Inside a robot's wrist, the two leads of a small motor end in panel sockets, M17 and M12, and this part holds both where a fitter can plug cables in from the rear. The flat floor has two M6 threads; from the first, the second is 18 mm to the right, looking forward, a wall stands 94 mm off in the same direction, a round boss begins 54 mm forward, and a cover closes the room 48 mm above the floor. Each socket reaches 20 mm forward and 18 mm rearward of its panel's front face, a plug may be pulled with 100 N, and 500 brackets are needed a year.

The sockets need an upright panel and the threads are in the floor, so the part is an angle bent once from 3.04 mm S235.

The panel stands 19.5 mm forward of the screws, which leaves the sockets' front ends clear of the boss. It is 60 mm wide and 36 mm high, 12 mm below the cover.

The holes are 17.5 and 12.5 mm, 32 mm apart, so fingers can turn each plug's ring. Their centres are 21 mm up, which keeps the lock nuts off the bend.

The plugs lie over the foot, so screws there would be hidden. I run the foot out sideways past the panel and put both screws in that tongue, where a key reaches them with the plugs in.

A 100 N pull twists the 21 mm wide tongue: 100 N × 20 mm / (0.3 × 21 × 3.04²) is about 34 MPa of shear, which S235 bears easily. Outline and screw holes are laser cut, the socket holes are drilled, and zinc plating keeps the metal bare for the screened sockets to earth on.

The model, in CadQuery:

```python
"""Lead bracket. The floor is z = 0, and the first thread is at x = -60, y = -19.5. The brief's forward is +y, here named LEFT, and its right is +x, here named FRONT."""

import cadquery as cq

CLEAR = {6: 6.6}
LEAD_SOCKETS = {"Motor": (17, 12), "Resolver": (12, -20)}  # thread, place along the bracket

sheet, bend, screw = 3.04, 3, 6
edge = sheet + bend
left, right = -34, 26
foot_end, foot_back, foot_front = -70, -9, -30
top = edge + 30
holes = [(-60, -19.5), (-42, -19.5)]

# Plate bent once: the foot lies on z = 0 toward -y, the blade stands with its outside on y = 0.
bracket = (
    cq.Workplane("YZ", origin=(left, 0, 0))
    .moveTo(foot_front, 0)
    .lineTo(-edge, 0)
    .tangentArcPoint((0, edge), relative=False)
    .lineTo(0, top)
    .lineTo(-sheet, top)
    .lineTo(-sheet, edge)
    .tangentArcPoint((-edge, sheet), relative=False)
    .lineTo(foot_front, sheet)
    .close()
    .extrude(right - left)
)

# The foot runs on past the blade
tab = (
    cq.Workplane("XY", origin=(foot_end, foot_front, 0))
    .box(left - foot_end, foot_back - foot_front, sheet, centered=False)
)
bracket = bracket.union(tab)

# Corners of the foot and of the blade
bracket = bracket.edges("|Z and (<X or <Y)").fillet(3)
bracket = bracket.edges("|Y and >Z").fillet(4)

# The screw holes of the foot
bracket = bracket.cut(
    cq.Workplane("XY").pushPoints(holes).circle(CLEAR[screw] / 2).extrude(sheet)
)

# The sockets in the blade
for d, u in LEAD_SOCKETS.values():
    bracket = bracket.cut(
        cq.Workplane("XZ").center(u, 21).circle((d + 0.5) / 2).extrude(sheet + 1)
    )

result = bracket
```
